A crane carriage drags an energy chain along a fixed tray. This arm carries the chain's plug plate from the carriage, passing under the tray. We build 12 a year.

Datum: x from the outer face of the carriage's side beam, y from the carriage's middle, z from the beam's underside. The beam is 80 mm high and offers two M8 threads at y = -375 and -325, z = 40.

The tray and the straps that hang it fill y = -660 to -478, from z = -73 upward, with screw tips down to -76, along the whole travel. The plug plate's back lies at y = -680, with M6 screws at x = 40, z = -65 and 30. The tip of another screw stands out of it at x = 34, z = -5. The chain's lug lies against the same back from x = -22 to 23, and its underside slopes up from z = 27 to 47.

The chain pulls with up to 100 N along x, at y = -600 and z = 80.

The way from beam to plate dips under the tray and rises again in front of it. Cut from 6 mm S235 and bent once, a single sheet follows that way, and the zinc coat covers it all.

The web lies against the beam by a tab with two 9 mm holes, then drops and runs forward as a strip 55 mm high. Its upper edge is at z = -85, 12 mm below the straps. At the front it turns into a flange at y = -680, whose tongue rises to z = 44 and holds both M6 threads. A 6.6 mm hole clears the screw tip.

The chain bends the strip across its thin side. At its root, 170 mm from the pull, 100 x 170 / (55 x 6² / 6) = 52 MPa. The pull also acts about 190 mm above the strip and twists it, with 100 x 190 / (0.31 x 55 x 6²) = 31 MPa of shear. Mild steel carries both easily.

The model, in CadQuery:

```python
"""Chain arm."""

import cadquery as cq

CLEAR = {4: 4.5, 5: 5.5, 6: 6.6, 8: 9, 10: 11, 12: 13.5, 16: 17.5, 20: 22}
BEND_RADIUS = {1.5: 1.5, 2: 2, 3: 4, 4: 4, 5: 5, 6: 8, 8: 15}  # inside, by thickness
TROLLEY_DROP = 90
GIRDER_Z = 4480
BEAM = 80
SIDE_X = (-410, 310)
BEAM_TOP = GIRDER_Z - TROLLEY_DROP
BEAM_Z = BEAM_TOP - BEAM
ARM_SCREWS, PLUG_Y, PLUG_AT = [(-375, 40), (-325, 40)], -680, (410, 4305)
PLUG_SCREWS, BLOCK_SCREWS = [(-20, -60), (-20, 35)], [(-26, 0), (26, 0)]


def make_chain_arm():
    """From the side beam's outer face under the tray to the plug plate; z = 0 is the beam's underside."""
    t, low, high = 6, -140, 44
    r = BEND_RADIUS[t]
    front = PLUG_Y + t + r

    points = [(front, low, 0), (-380, low, 30), (-305, -10, 20), (-305, 65, 8), (-400, 65, 8), (-430, -85, 15), (front, -85, 0)]
    arm = cq.Workplane("YZ").polyline([p[:2] for p in points]).close().extrude(t)
    for y, z, radius in points:
        if radius:
            arm = arm.edges(cq.selectors.NearestToPointSelector((t / 2, y, z))).fillet(radius)
    arm = arm.cut(cq.Workplane("YZ").pushPoints(ARM_SCREWS).circle(CLEAR[8] / 2).extrude(t))

    height = 55
    middle = low + height / 2
    bend = (
        cq.Workplane("XY", origin=(0, 0, low))
        .polyline([(0, front + 10), (0, PLUG_Y), (65, PLUG_Y), (65, PLUG_Y + t), (t, PLUG_Y + t), (t, front + 10)])
        .close()
        .extrude(height)
        .edges(cq.selectors.NearestToPointSelector((0, PLUG_Y, middle)))
        .fillet(r + t)
        .edges(cq.selectors.NearestToPointSelector((t, PLUG_Y + t, middle)))
        .fillet(r)
    )
    plate = cq.Workplane("XY", origin=(22, PLUG_Y, -86)).box(65 - 22, t, high + 86, centered=False)
    arm = arm.union(bend).union(plate)

    plug_x, plug_z = PLUG_AT[0] - SIDE_X[1] - BEAM / 2, PLUG_AT[1] - BEAM_Z
    plug_face = cq.Workplane("XZ", origin=(plug_x, PLUG_Y, plug_z))
    arm = arm.cut(plug_face.pushPoints(PLUG_SCREWS).circle(6 / 2).extrude(-t))
    arm = arm.cut(plug_face.pushPoints(BLOCK_SCREWS[:1]).circle(CLEAR[6] / 2).extrude(-t))  # clears the tip of the plug block's screw
    return arm


result = make_chain_arm()
```
